Design one link of a robot's track, at 7.6 mm pitch, to serve both sides of the machine: 486,000 a year. Measure across the track from its inner edge. Two ABS tooth rings, each 2.2 mm wide, drive it at 11 to 13.2 mm and 40.3 to 42.5 mm; their teeth are 3.9 mm wide on the pitch circle and, midway between two hinges, pass the link's hinge line by 1.9 mm and 3.5 mm. Wheels of 23.75 mm radius roll on it at 8.5 to 17.5 mm and from 36.9 mm outward, and their side faces at 17.5 and 35.7 mm are there to guide it. The hinge pin is 1.2 mm thick, with a 5 mm long knurl, 1.44 mm over its crests, that ends 2.5 mm inside the outer edge. A jam pulls 38 N. Hinges bend 18° over the sprocket and a few degrees backward, in dust and without oil.

Acetal runs dry on a steel pin, and this quantity justifies a mould with two slides for the pin bores. The mould parts in the plane of the pins.

A cross bar over the hinge ends in a stub for the outer ring, 3 mm wide and round on the side toward the sprocket. A window from 10.4 to 13.8 mm admits the inner ring, under a thin bridge 2.1 mm above the hinge line. Two horns, centred at 19.5 and 34 mm, reach 4.5 mm past the rolling face. They clear the wheels' side faces by 0.7 and 0.4 mm and hold the track both ways.

Three knuckles, 8.1 mm wide in all, reach into the next link. With 0.8 mm of wall each side of the bore, 38 N gives about 3 MPa. The pin turns in 1.4 mm knuckle bores, and its knurl bites a 1.36 mm seat in the stub. The bores are set in by their play, so a pulled link keeps its pitch. The bar stands 3.25 mm above the hinge line as the tread, with ribs 1.7 mm high beside it.

CAD program (CadQuery, mm):

```python
"""Track link."""

import cadquery as cq

PITCH = 7.6
TRACK_W = 42.5
KNUCKLE_R, HINGE_GAP, SIDE_GAP = 1.5, 0.3, 0.2
BAR_H, BAR_TOP, BAR_RAMP = 3.25, 2.1, 3.5
BAR_NOTCH, BAR_NOTCH_H = (12.2, 15.2), 2.5  # the two outer knuckles carry the next bar on at this height
KNUCKLES = ((1.8, 4.3), (21.4, 24.2), (31.4, 34.2))
BAR_DIMPLES = ((6, 0.9, 2.4), (25.6, 1.4, 3), (40.4, 0.9, 2.4))  # y, d, height of the floor
WEB_W = 38.7
WINDOW = (10.4, 13.8)
BRIDGE_W, BRIDGE_Z = 1.2, (2.1, 3)
POCKETS = ((4.5, 10.4, 5.6, 9.6), (14.8, 21.2, 15.6, 19.8), (24.4, 31.2, 25.2, 30), (34.4, 38.7, 34.8, 38))  # y at the bar, y at the tip
RIB_W, RIB_H, EDGE_BLOCK_H = 0.8, 1.7, 1.2
HORN_X, HORN_H, HORN_ROOT, HORN_TIP = 3.7, 6, (3.6, 2.6), (2.4, 1.6)
HORN_Y = (19.5, 34)  # the horns run between the wheels' two discs and hold the track both ways
PIN_D = 1.2
PIN_LEAD = 0.3
KNURL_L = 5
KNURL_SEAT = 1.36
PIN_SUNK, PIN_MOUTH = 2.5, 1.45  # the knurl lies behind the outer tooth ring, and passes the stub's end without touching
BAR_BORE, KNUCKLE_BORE = 1.3, 1.4  # the pin is fast in the bar and turns in the knuckles
LINK_BORES = (((BAR_BORE - PIN_D) / 2, BAR_BORE), (PITCH - (KNUCKLE_BORE - PIN_D) / 2, KNUCKLE_BORE))  # x, d: set in by their play, so a pulled link keeps PITCH
KNURL_Y = TRACK_W - PIN_SUNK - KNURL_L


def seat_sketch():
    """Half the stub's bore, in x and y: the knurl's seat, the clear mouth and its lead-in."""
    seat, mouth, top = KNURL_SEAT / 2, PIN_MOUTH / 2, KNURL_Y + KNURL_L
    return cq.Workplane("XY").polyline([
        (0, KNURL_Y), (seat, KNURL_Y), (seat, top), (mouth, top + PIN_LEAD),
        (mouth, TRACK_W - PIN_LEAD), (mouth + PIN_LEAD, TRACK_W), (0, TRACK_W),
    ]).close()


web_end = PITCH - KNUCKLE_R - HINGE_GAP
bar_start = KNUCKLES[0][1] + SIDE_GAP

# cross bar over the link's own hinge, ramped at both ends; its outer end is the sprocket's stub
bar_plane = cq.Workplane("XZ", origin=(0, bar_start, 0))
link = (
    bar_plane.circle(KNUCKLE_R).extrude(bar_start - TRACK_W)
    .union(
        bar_plane.polyline([(-KNUCKLE_R, 0), (KNUCKLE_R, 0), (BAR_TOP / 2, BAR_H + 0.1), (-BAR_TOP / 2, BAR_H + 0.1)])
        .close().extrude(bar_start - TRACK_W)
    )
    .intersect(bar_plane.circle(BAR_H).extrude(bar_start - TRACK_W))
)
for end, way, ramp in ((bar_start, 1, BAR_RAMP / 2), (TRACK_W, -1, BAR_RAMP)):
    link = link.cut(
        cq.Workplane("YZ")
        .moveTo(end + way * (ramp + 1), BAR_H + 0.1)
        .lineTo(end + way * ramp, BAR_H + 0.1)
        .tangentArcPoint((end, KNUCKLE_R + HINGE_GAP), relative=False)
        .lineTo(end, BAR_H + 1)
        .lineTo(end + way * (ramp + 1), BAR_H + 1)
        .close()
        .extrude(KNUCKLE_R, both=True)
    )
link = link.cut(
    cq.Workplane("XY", origin=(0, BAR_NOTCH[0], BAR_NOTCH_H))
    .box(2 * KNUCKLE_R, BAR_NOTCH[1] - BAR_NOTCH[0], BAR_H, centered=(True, False, False))
)
for y, d, floor in BAR_DIMPLES:
    link = link.cut(cq.Workplane("XY", origin=(0, y, floor)).circle(d / 2).extrude(BAR_H))

# web, with the window for the inner tooth ring
for x0, x1, y0, y1 in ((0, web_end, bar_start, WINDOW[0]), (0, web_end, WINDOW[1], WEB_W), (KNUCKLE_R + HINGE_GAP, web_end, 0, bar_start),
                       *[(web_end, PITCH, *knuckle) for knuckle in KNUCKLES]):
    link = link.union(
        cq.Workplane("XY", origin=(x0, y0, -KNUCKLE_R)).box(x1 - x0, y1 - y0, KNUCKLE_R, centered=False)
    )

# ribs round the tread's pockets, and the block at the inner edge
for y0, y1, tip0, tip1 in POCKETS:
    pocket = (
        cq.Workplane("XY")
        .polyline([(0, y0 + RIB_W), (KNUCKLE_R, y0 + RIB_W), (web_end - RIB_W, tip0 + RIB_W), (web_end - RIB_W, tip1 - RIB_W),
                   (KNUCKLE_R, y1 - RIB_W), (0, y1 - RIB_W)])
        .close().extrude(RIB_H)
    )
    ribs = (
        cq.Workplane("XY")
        .polyline([(0, y0), (KNUCKLE_R, y0), (web_end, tip0), (web_end, tip1), (KNUCKLE_R, y1), (0, y1)])
        .close().extrude(RIB_H)
        .cut(pocket)
    )
    link = link.union(ribs)
link = link.union(
    cq.Workplane("XY", origin=(PITCH / 2, bar_start / 2, 0))
    .rect(2 * web_end - PITCH, bar_start)
    .rect(2 * (web_end - RIB_W) - PITCH, bar_start - 2 * RIB_W)
    .extrude(EDGE_BLOCK_H)
)

# bridge over the window
bridge_y = (WINDOW[0] - 2 * RIB_W, WINDOW[1] + 2 * RIB_W)
link = link.union(
    cq.Workplane("YZ", origin=(PITCH / 2, 0, 0))
    .polyline([(bridge_y[0], 0), (WINDOW[0], 0), (WINDOW[0], BRIDGE_Z[0]), (WINDOW[1], BRIDGE_Z[0]),
               (WINDOW[1], 0), (bridge_y[1], 0), (bridge_y[1], BRIDGE_Z[1]), (bridge_y[0], BRIDGE_Z[1])])
    .close().extrude(BRIDGE_W / 2, both=True)
)

# knuckles on the next hinge, and room for those of the link before
for y0, y1 in KNUCKLES:
    knuckle_plane = cq.Workplane("XZ", origin=(PITCH, y0, 0))
    knuckle = knuckle_plane.circle(KNUCKLE_R).extrude(y0 - y1)
    if y0 > bar_start:
        knuckle = knuckle.union(
            knuckle_plane
            .polyline([(-KNUCKLE_R, 0), (KNUCKLE_R, 0), (BAR_TOP / 2, BAR_NOTCH_H), (-BAR_TOP / 2, BAR_NOTCH_H)])
            .close().extrude(y0 - y1)
        )
    room = (
        cq.Workplane("XY", origin=(0, (y0 + y1) / 2, 0))
        .box(2 * (KNUCKLE_R + HINGE_GAP), y1 - y0 + 2 * SIDE_GAP, 3 * BAR_H)
    )
    link = link.union(knuckle).cut(room)

# guide horns
for y in HORN_Y:
    link = link.union(
        cq.Workplane("XY", origin=(HORN_X, y, -HORN_H))
        .rect(*HORN_TIP)
        .workplane(offset=HORN_H - KNUCKLE_R)
        .rect(*HORN_ROOT)
        .loft()
    )
link = (
    link.edges("<Z")
    .filter(lambda e: abs(e.Center().x - HORN_X) > HORN_TIP[0] / 4)
    .fillet(HORN_TIP[0] / 2)
)

# pin bores, and the knurl's seat in the stub
for x, bore in LINK_BORES:
    link = link.cut(cq.Workplane("XZ", origin=(x, 0, 0)).circle(bore / 2).extrude(-TRACK_W))
link = link.cut(seat_sketch().revolve(360, (0, 0, 0), (0, 1, 0)))

result = link
```
